A servo rotor carries its magnets on a laminated core, 45 mm long in three equal rows. This is the sheet it is stacked from.

- Shaft seat: knurled, 32.08 mm over the knurl, press fit.
- Eight flat-backed magnets a row, 25 mm wide, with their backs 34.5 mm from the axis. They are bonded on and must be located sideways while the adhesive cures.
- The stator causes 24 cogging steps a turn. Each row must stand 5° from the next to cancel them, and one sheet shape must serve all rows.
- Pins through all three rows must line them up in the press.
- The finished rotor needs places for balancing mass inside the core's length.
- The core carries the magnets' flux from pole to pole, and 18 N m to the shaft.
- 3,000 rpm; 1.8 million sheets a year.

One hole pattern does the indexing, pinning and balancing. Nine 6 mm holes lie 40° apart, while the eight poles lie 45° apart. Turning a row by one hole therefore leaves it 5° short of the next pole, and pins still pass through all the rows. After pressing, the ends of the same holes take balancing putty.

The holes lie at 22 mm radius. That leaves 3 mm of steel to the bore and 9.5 mm outside them, where the flux crosses between poles.

Each magnet has a flat 25.3 mm wide. Stops 0.6 mm high between the flats locate it with 0.15 mm a side. The bore is 32 mm, so the 32.08 mm seat grips every sheet.

The sheet is 0.5 mm M400-50A, so 30 make a row. At this count a progressive die is the only sensible process. Bore and pin holes are pierced in one stroke, which keeps the index true to the shaft.

CAD program (CadQuery, mm):

```python
"""Rotor sheet."""

import math
import cadquery as cq

SHEET_T = 0.5
POLES = 8
CORE_FLAT = 34.5
CORE_BORE = 32
MAGNET_W = 25
MAGNET_STOP = 0.6
CORE_HOLES = 9
CORE_HOLE_D = 6
CORE_HOLE_R = 22


def polar(r, angle):
    return r * math.cos(math.radians(angle)), r * math.sin(math.radians(angle))


w, top = MAGNET_W / 2 + 0.15, CORE_FLAT + MAGNET_STOP
corner_r = top / math.cos(math.radians(180 / POLES))

sheet = (
    cq.Workplane("XY")
    .polyline([polar(corner_r, (2 * k + 1) * 180 / POLES) for k in range(POLES)])
    .close()
    .extrude(SHEET_T)
    .edges("|Z")
    .fillet(1)
)

# A flat for each magnet, with a stop between each two.
flats = (
    cq.Workplane("XY")
    .polarArray(top, 0, 360, POLES)
    .rect(2 * MAGNET_STOP, 2 * w)
    .extrude(SHEET_T)
)

result = (
    sheet.cut(flats)
    .faces(">Z")
    .workplane(origin=(0, 0, 0))
    .hole(CORE_BORE)
    .polarArray(CORE_HOLE_R, 0, 360, CORE_HOLES)
    .hole(CORE_HOLE_D)
)
```
